This is the fixed left front leg of a toy kitten that rolls on its front paws. In mm, x is left of the centreline, y behind the front axle, z above the floor.

The chest's flank, from x 11.9 to 14.1, has a slot open downward that takes the leg: 6.1 wide at z 19 (y −0.95 to 5.15), narrowing to 4.1 at z 24. The belly closes it from below afterwards. A separate sole is cemented in from underneath; its plug is 6.9 × 12.3 and reaches z 6.2. It carries a roller 6.6 across, from x 19.9 to 21.6, on a 1.7 axle at y 0, z 3.3. The axle is pushed in from the outer side, after the sole.

The leg takes half of a 25 N push on the head, and 10 N backwards or sideways at z 6.6. Stay inside x 23.5, half the kitten's width of 47. 200,000 a year.

The slot decides how the leg is held: a T-shaped key slides up into it, and once the belly is on there's no way out. The key's neck tapers from 6 mm wide to 4 mm over 5 mm of height, so it centres itself as it rises. Lips 1.2 mm wide on both sides bear behind the chest's wall.

Ten newtons at the paw acts 15 mm below the key, 149 N mm. On a neck of about 5 × 5 mm that is 6 to 7 MPa, well within ABS.

The leg is injection moulded and hollow, with a wall of about 1 mm at the paw. The hollow narrows upward, so its core leaves through the open sole. A 1.8 mm cross hole admits the axle and steadies its outer end. The lower edge drops to z 1.5 there, which leaves 0.9 mm of wall under the hole and still clears the floor.

The model, in CadQuery:

```python
"""Front leg left."""

import math
import cadquery as cq

DRAFT = 1.2
LIP = 0.5
PLAY = 0.1
CHEST_SEAM = 18.5
LEG_EDGE = [(0.5, 0), (-0.12, 0), (-0.05, 0.06), (0.03, 0.4), (0, 0.82), (0.03, 1), (1, 1)]  # handles of the edge's profile: share of the way to the flat's outline, and across the leg
FRONT_OUTLINE = [(-8.4, 1.2, -6, 1.2), (-8.2, 5.2, -5.8, 4.6), (-7.6, 7.9, -5.2, 6.4), (-5.8, 9.3, -3.7, 7.5), (-4.3, 10.7, -1.8, 9), (-3.7, 13.6, -0.9, 12.6), (-2.9, 18, -0.1, 17.3),
                 (-2, 22.6, 0.9, 21.3), (-0.6, 25.9, 2.1, 23.4), (2.3, 27.5, 3.4, 24.4), (5.1, 25.9, 4.7, 23.8), (6.05, 22, 5.55, 21.2), (6.25, 14, 5.85, 14), (6.4, 1.2, 6, 1.2)]
FRONT_FORM = dict(inner=13.9, lean=0.012, outer=23.5, slope=0.12, droop=0.02)
FRONT_HEM = [(-12, 6.2), (-3, 4.6), (-1.7, 1.5), (0.9, 1.5), (9, 3.2)]  # y, z of the lower edge; its tab is deeper for a wall under the hole
HEM_R = 1.2
FRONT_ROOM = [(1, 15.05, 22.15, -7.3, 5.15, 1.9), (3.6, 15.1, 22.1, -7.25, 5.1, 1.9), (6.2, 15.15, 21.75, -6.8, 5, 1.9), (8, 15.2, 21.5, -4.9, 4.95, 1.8), (10.5, 15.25, 21.1, -3.1, 4.9, 1.6),
              (14, 15.3, 20.6, -2.3, 4.8, 1.5), (22.5, 15.45, 19.3, -0.6, 4.5, 1.4), (25.2, 15.7, 18, 1.1, 3.9, 1.1)]  # z, x0, x1, y0, y1, corner
KEY_LOW, KEY_HIGH, KEY_X, KEY_T, KEY_LIP = CHEST_SEAM + LIP, 24, 11.9, 1.1, 1.2  # T-key of the shoulder
KEY_FOOT, KEY_CROWN, KEY_R = (-0.9, 5.1), (0.7, 4.7), 0.6  # y of its neck, from and to, at the bottom and at the top
SHOULDER_X = 14.1
ROLLER_D = 6.6
AXLE_D = 1.7
AXLE_Z = ROLLER_D / 2


def bezier(handles, steps=12):
    """Rows at even steps of the smooth curve that these rows pull."""
    n = len(handles) - 1
    weights = [[math.comb(n, k) * (i / steps) ** k * (1 - i / steps) ** (n - k) for k in range(n + 1)] for i in range(steps + 1)]
    return [[sum(w * v for w, v in zip(row, column)) for column in zip(*handles)] for row in weights]


def tub(rows):
    """A drafted solid through rounded rectangles: z, x0, x1, y0, y1, corner."""
    sketches = [
        cq.Sketch().rect(x1 - x0, y1 - y0).vertices().fillet(corner).moved(cq.Location(cq.Vector((x0 + x1) / 2, (y0 + y1) / 2, z)))
        for z, x0, x1, y0, y1, corner in rows
    ]
    return cq.Workplane("XY").placeSketch(*sketches).loft(ruled=True)


def leg_form(outline, hem, inner, lean, outer, slope, droop):
    """A leg, lofted from its flat inner face to its slanted outer one and cut off at the hem."""
    run, sections = [0.0], []
    for a, b in zip(outline, outline[1:]):
        run.append(run[-1] + math.dist(a[:2], b[:2]))
    for rounding, across in bezier(LEG_EDGE, 16):
        spots = [(y + (fy - y) * rounding, (z + (fz - z) * rounding) * (1 - droop * across)) for y, z, fy, fz in outline]
        points = [cq.Vector((inner + lean * z) * (1 - across) + (outer - slope * z) * across, y, z) for y, z in spots]
        sections.append(cq.Wire.assembleEdges([cq.Edge.makeSpline(points, parameters=run), cq.Edge.makeLine(points[-1], points[0])]))
    return cq.Workplane(obj=cq.Solid.makeLoft(sections)).cut(under_hem(hem))


def under_hem(hem):
    side = [(-30, hem[0][1]), *hem, (30, hem[-1][1]), (30, hem[-1][1] - 30), (-30, hem[-1][1] - 30)]
    bends = cq.selectors.BoxSelector((0, hem[0][0] + 1, 0), (20, hem[-1][0] - 1, 10))
    return cq.Workplane("YZ", origin=(-20, 0, 0)).polyline(side).close().extrude(60).edges(bends).fillet(HEM_R)


def key(length, wider=0):
    """The shoulder key, extruded along x; it narrows toward the top."""
    (y0, y1), (y2, y3) = KEY_FOOT, KEY_CROWN
    return (
        cq.Workplane("YZ", origin=(KEY_X, 0, 0))
        .polyline([(y0 - wider, KEY_LOW), (y1 + wider, KEY_LOW), (y3 + wider, KEY_HIGH), (y2 - wider, KEY_HIGH)])
        .close()
        .extrude(length)
        .edges("|X")
        .edges(">Z")
        .fillet(KEY_R)
    )


def key_coring(start):
    y, z = sum(KEY_CROWN + KEY_FOOT) / 4, (KEY_LOW + KEY_HIGH) / 2
    length = SHOULDER_X + 0.4 - start
    grown = length * math.tan(math.radians(DRAFT))
    return cq.Workplane(obj=cq.Solid.makeCone(0.9 + grown, 0.9, length, cq.Vector(start, y, z), cq.Vector(1, 0, 0)))


def make_front_leg_left():
    axle = cq.Workplane("YZ", origin=(10, 0, AXLE_Z)).circle((AXLE_D + PLAY) / 2).extrude(16)
    return (
        leg_form(FRONT_OUTLINE, FRONT_HEM, **FRONT_FORM)
        .union(key(2.9))  # T-key that slides up into the chest
        .union(key(-KEY_T, KEY_LIP))
        .cut(tub(FRONT_ROOM))
        .cut(key_coring(KEY_X - KEY_T))
        .cut(axle)
    )


result = make_front_leg_left()
```
